A spring-loaded swivel in a lamp needs a small pad between its spring and its ball, to press on the ball and drag when the lamp is aimed. Heights are from the ball's centre, negative toward the spring.

- Ball: 9 mm, chromed steel, running dry.
- Housing bore: 7.3 mm; the pad must slide in it freely as the ball wears.
- Spring: 7 mm outside, 1.4 mm wire, its end at −7.5, force 64 to 124 N.
- A 2 mm pin stands 0.9 mm out of the ball. At full tilt its axis comes within 45° of the bore's axis on the pad's side, and must not touch the pad.
- 5,000 a year.

Brass C360 runs dry against chromed steel and turns quickly from bar. At 7.1 mm across, the pad has 0.1 mm play all round in the bore. It is 3.5 mm long, and its flat back covers the whole spring end.

The front is dished to the ball's own 4.5 mm radius. A 2.5 mm hole through the middle removes the pole, where rubbing has almost no lever against turning about the bore's axis, so the ball bears on a ring from 2.5 to 4.1 mm across. The greatest force, 124 N, over that ring's 8.4 mm² is about 15 MPa.

The pin decides the outer edge. A 1.25 mm chamfer lets it sweep past at full tilt, and still leaves a narrow flat land around the dish in place of a knife edge. Behind the chamfer 2.25 mm of full diameter remains to guide the pad.

The model, in FreeCAD:

```python
"""Friction cup."""

import FreeCAD as App
import Part
from FreeCAD import Vector

BALL_D = 9
CUP_D, CUP_HOLE, CUP_RIM, CUP_BACK = 7.1, 2.5, -4, -7.5
CUP_NOSE = 1.25  # a chamfer that the stop pin passes over
BALL_R = BALL_D / 2

back = Vector(0, 0, CUP_BACK)
cup = Part.makeCylinder(CUP_D / 2, CUP_RIM - CUP_BACK, back)
rim_edges = [e for e in cup.Edges if e.BoundBox.ZMin > CUP_RIM - 0.1]
cup = cup.makeChamfer(CUP_NOSE, rim_edges)
cup = cup.cut(Part.makeSphere(BALL_R))
cup = cup.cut(Part.makeCylinder(CUP_HOLE / 2, CUP_RIM - CUP_BACK, back))

result = cup
Part.show(result)
```
